One design is wanted for two places behind the front wall of a warehouse vehicle: one holds a battery gauge, the other a flat radio antenna.

- Datum: the top of the base plate, below the middle of the mounting face.
- The base plate has two M4 threads, 17 mm behind the face and 22 mm to each side.
- Gauge: snaps into a 52 × 40 mm opening in 1.5 mm sheet, centred 37 mm up. Its bezel is 57 × 45 mm.
- Antenna: self-adhesive, 30 mm wide and 50 mm high, centred 88 mm up. Its 3 mm lead leaves from the middle of its back.
- Load: the parts' own weight (35 g at most) and driving shocks.
- 800 a year in all, indoors.

Both devices fit on one upright face because they sit at different heights. The gauge's opening ends 57 mm up and the antenna starts at 63 mm. One blank therefore serves both places, with one set of bending data.

The gauge's snaps call for 1.5 mm sheet, so the bracket is laser-cut from 1.5 mm DC01, zinc-plated, with a single bend. Parts this light need nothing thicker.

The face is 68 mm wide, which leaves 8 mm of metal on each side of the gauge's opening, and 118 mm high, 5 mm above the antenna. A 12 mm hole behind the antenna passes its lead.

The foot runs back 25 mm from the face, with two 4.5 mm holes over the plate's threads. It points backward so that the face can stand close behind the front wall.

CAD program (CadQuery, mm):

```python
"""Nose bracket."""

import cadquery as cq

BASE_Z, FRAME_T = 22, 10
FLOOR = BASE_Z + FRAME_T
SKIN = 1.5
GAUGE_AT, GAUGE_SIZE = (-182, 69), (52, 40)
ANTENNA_Z = 120
NOSE_BRACKET = (68, 150)
NOSE_BRACKET_SCREWS = ((-17, -22), (-17, 22))
CLEAR = {3: 3.4, 4: 4.5, 5: 5.5, 6: 6.6, 8: 9}


def strip(points, t, width):
    """An L-shaped bent strip, centred on y = 0: its outer face runs through points (x, z), the inside radius is t."""
    (x0, z0), (x1, _), (_, z1) = points
    return (
        cq.Workplane("XZ")
        .polyline([(x0, z0), (x1, z0), (x1, z1), (x1 - t, z1), (x1 - t, z0 + t), (x0, z0 + t)])
        .close()
        .extrude(width / 2, both=True)
        .edges(cq.selectors.NearestToPointSelector((x1 - t, 0, z0 + t)))
        .fillet(t)
        .edges("|Y and >X and <Z")
        .fillet(2 * t)
    )


def make_nose_bracket():
    """One holds the gauge and one the antenna; its face lies on x = 0, and the top of the base plate on z = 32."""
    width, top = NOSE_BRACKET
    bracket = strip([(NOSE_BRACKET_SCREWS[0][0] - 8, FLOOR), (0, FLOOR), (0, top)], SKIN, width)
    gauge = (
        cq.Workplane("YZ")
        .center(0, GAUGE_AT[1])
        .rect(*GAUGE_SIZE)
        .extrude(-SKIN)
        .edges("|X")
        .fillet(1)
    )
    antenna = cq.Workplane("YZ").center(0, ANTENNA_Z).circle(6).extrude(-SKIN)
    screws = (
        cq.Workplane("XY", origin=(0, 0, FLOOR))
        .pushPoints(NOSE_BRACKET_SCREWS)
        .circle(CLEAR[4] / 2)
        .extrude(SKIN)
    )
    return bracket.cut(gauge).cut(antenna).cut(screws)


result = make_nose_bracket()
```
